- We need a washer that holds a magnet rotor's hub against the shoulder of a pump shaft, turning at 2,900 rpm.
- Datum: the hub's end face. It is flat out to Ø52, with a Ø24 bore chamfered 0.5 mm and a keyway, 8 mm wide, that reaches 15.3 mm from the axis.
- The shaft ends 1 mm below that face. It has an M8 thread, usable to 18 mm below the shaft's end.
- An M8 × 25 socket screw goes in, with a serrated lock washer Ø15 × 0.8 under its head. It pulls with about 15 kN.
- The whole pull must reach the hub, none of it the shaft's end.
- Room round it: a well of Ø56.
- Oil mist, under vacuum.
- 300 a year, one per pump.

The washer bridges a Ø24 hole under 15 kN, so it is a small plate in bending, and its thickness matters most. I turn it from C45 bar.

At Ø34 it reaches past the keyway's corners, which lie just under 16 mm from the axis, and bears on the hub all round outside them.

The screw pushes at about 6 mm radius and the hub pushes back at about 14.5. Across a diameter that bends the washer with 15,000 × 8.5 / π = 41 N m. A section 25 mm wide and 7 thick then sees about 200 MPa, which C45 bears; at 4 mm it would be about 610 MPa, and the washer would dish.

The thickness also suits the screw. It enters the shaft by 25 - 0.8 - 7 - 1 = 16.2 mm, short of the thread's end at 18. Under a washer thinner than 5.2 mm it would run out of thread before it clamped.

The bore is Ø9, clearance for M8. All edges are broken 0.5 mm.

The model, in build123d:

```python
"""End washer."""

import collections
from build123d import *

Chamfer = collections.namedtuple("Chamfer", "size")
BREAK = Chamfer(0.5)
CLEAR = {4: 4.5, 5: 5.5, 6: 6.6, 8: 9, 10: 11, 12: 14.5, 16: 18}
END_WASHER_D = 34
END_WASHER_T = 7


def outline(points, plane=Plane.XZ):
    """A sketch through corners (u, v). A third item is the corner's radius, or its Chamfer."""
    with BuildSketch(plane) as sketch:
        Polygon(*[p[:2] for p in points], align=None)
        for u, v, edge in (p for p in points if len(p) == 3):
            corner = sketch.vertices().sort_by_distance((u, v, 0))[0]
            if isinstance(edge, Chamfer):
                chamfer(corner, edge.size)
            else:
                fillet(corner, edge)
    return sketch.sketch


def turn(*points, mode=Mode.ADD):
    """Revolves a half section of (radius, z) about Z."""
    revolve(outline(points), Axis.Z, mode=mode)


def tube(d, inside, z0, z1, *edge, mode=Mode.ADD):
    """A ring; edge is the Chamfer of its four corners."""
    turn(*[(across / 2, z, *edge) for across, z in ((inside, z0), (d, z0), (d, z1), (inside, z1))], mode=mode)


def plain_ring(d, inside, length, *edge):
    with BuildPart() as ring:
        tube(d, inside, 0, length, *edge)
    return ring.part


result = plain_ring(END_WASHER_D, CLEAR[8], END_WASHER_T, BREAK)
```
